A drone's front arm folds flat on a vertical pin. This part joins the arm's 35 mm carbon tube to that pin, between two decks 46 mm apart.

Origin on the tube's axis, x outward, y toward the pin. The 8 mm pin stands at x = 0, y = 26 and runs in two flanged bushes, 10 mm outside and 10 mm long, each flange 1 mm thick against its deck. With the arm open, a 5 mm lock pin rises 8 mm above the lower deck at x = -43, y = -14. A 4 mm rubber pad, centred on x = -34 with its back at y = 37.2, must then be squeezed to 3.2 mm.

The rotor lifts with 172 N at x = 455. Leads leave through the tube's inner end. The other side of the aircraft uses the same part turned over, with its lock pin still below. 1,600 a year.

Seen from above, the block has one constant outline, so it is extruded in 6061-T6, cut to height and milled from four sides.

It is 43.6 mm high. With both bush flanges that makes 45.6 mm, which leaves 0.4 mm to swing in. The arm's moment is 172 × 0.455 = 78 N m; the bushes' centres are 35.6 mm apart, so each carries 2.2 kN, or 27 MPa on its bore.

The tube sits in a 35.1 mm bore, 46 mm long and open at both ends for the leads. It is bonded, and two M4 cross bolts back the adhesive. Away from its rounded ends and the bolt and lock holes, at least 4.2 mm of metal surrounds it, and 3 mm the bushes. The flank lies at y = 34, which sets the pad's squeeze.

Lock holes, 5.2 mm wide and 7.2 mm deep, are sunk in both faces, so one part serves either side.

The model, in CadQuery:

```python
"""Front knuckle."""

import math
import cadquery as cq

SIDES = (-1, 1)
PITCH = {2.5: 0.45, 3: 0.5, 4: 0.7, 5: 0.8, 6: 1, 10: 1.5}  # ISO metric coarse
CLEAR = {2.5: 2.9, 3: 3.4, 4: 4.5, 5: 5.5, 6: 6.6}


def tan(degrees):
    return math.tan(math.radians(degrees))


TUBE_D = 35
PIVOT_OFFSET, LUG_R, KNUCKLE_HALF = 26, 8, 21.8  # the pin stands beside the tube, toward +y
FRONT_GRIP = (-50, -4)
FRONT_BOLT = -20
BOLT_RISE = 11
FRONT_LOCK = (-43, -14)
LOCK_SEAT_D = 5.2
LOCK_SEAT_DEPTH = 7.2
BUSH_D = 10
CONE = 1 / tan(59)  # depth of a drill's point for each mm of radius


def knuckle_section(grip):
    tail, mouth = grip
    flank, web = PIVOT_OFFSET + LUG_R, PIVOT_OFFSET - LUG_R
    return [(tail, -KNUCKLE_HALF, 3), (mouth, -KNUCKLE_HALF, 2), (mouth, web, 0.4), (LUG_R, web, 7), (LUG_R, flank, 7), (tail, flank, 3)]


section = knuckle_section(FRONT_GRIP)
block = (
    cq.Workplane("XY")
    .polyline([(x, y) for x, y, _ in section])
    .close()
    .extrude(KNUCKLE_HALF, both=True)
)
for x, y, radius in section:
    block = block.edges(cq.selectors.NearestToPointSelector((x, y, 0))).fillet(radius)

# pivot bore, chamfered at both ends
block = (
    block.copyWorkplane(cq.Workplane("XY", origin=(0, 0, KNUCKLE_HALF)))
    .pushPoints([(0, PIVOT_OFFSET)])
    .hole(BUSH_D)
)
block = (
    block.edges()
    .filter(lambda e: e.geomType() == "CIRCLE" and abs(e.radius() - BUSH_D / 2) < 1e-4)
    .chamfer(0.5)
)

# tube bore, chamfered at the tail
tail_plane = cq.Plane(origin=(FRONT_GRIP[0], 0, 0), xDir=(0, 1, 0), normal=(-1, 0, 0))
block = (
    block.copyWorkplane(cq.Workplane(tail_plane))
    .pushPoints([(0, 0)])
    .cskHole(TUBE_D + 0.1, TUBE_D + 1.1, 90)
)

# clamp bolts: clearance holes, then tapped holes drilled three pitches deeper than their thread
bolts = [(FRONT_BOLT, side * BOLT_RISE) for side in SIDES]
block = (
    block.copyWorkplane(cq.Workplane("XZ", origin=(0, -KNUCKLE_HALF, 0)))
    .pushPoints(bolts)
    .hole(CLEAR[4], KNUCKLE_HALF + 10)
)
block = (
    block.copyWorkplane(cq.Workplane("XZ", origin=(0, 10, 0)))
    .pushPoints(bolts)
    .cboreHole(4 - PITCH[4], 4, 15, 15 + 3 * PITCH[4])
)

# lock seats with a drill's point
seat = (
    cq.Workplane("XZ", origin=(*FRONT_LOCK, KNUCKLE_HALF))
    .polyline([
        (0, 0),
        (LOCK_SEAT_D / 2, 0),
        (LOCK_SEAT_D / 2, -LOCK_SEAT_DEPTH),
        (0, -LOCK_SEAT_DEPTH - LOCK_SEAT_D / 2 * CONE),
    ])
    .close()
    .revolve(360, (0, 0), (0, 1))
)
block = block.cut(seat).cut(seat.mirror("XY"))

result = block
```
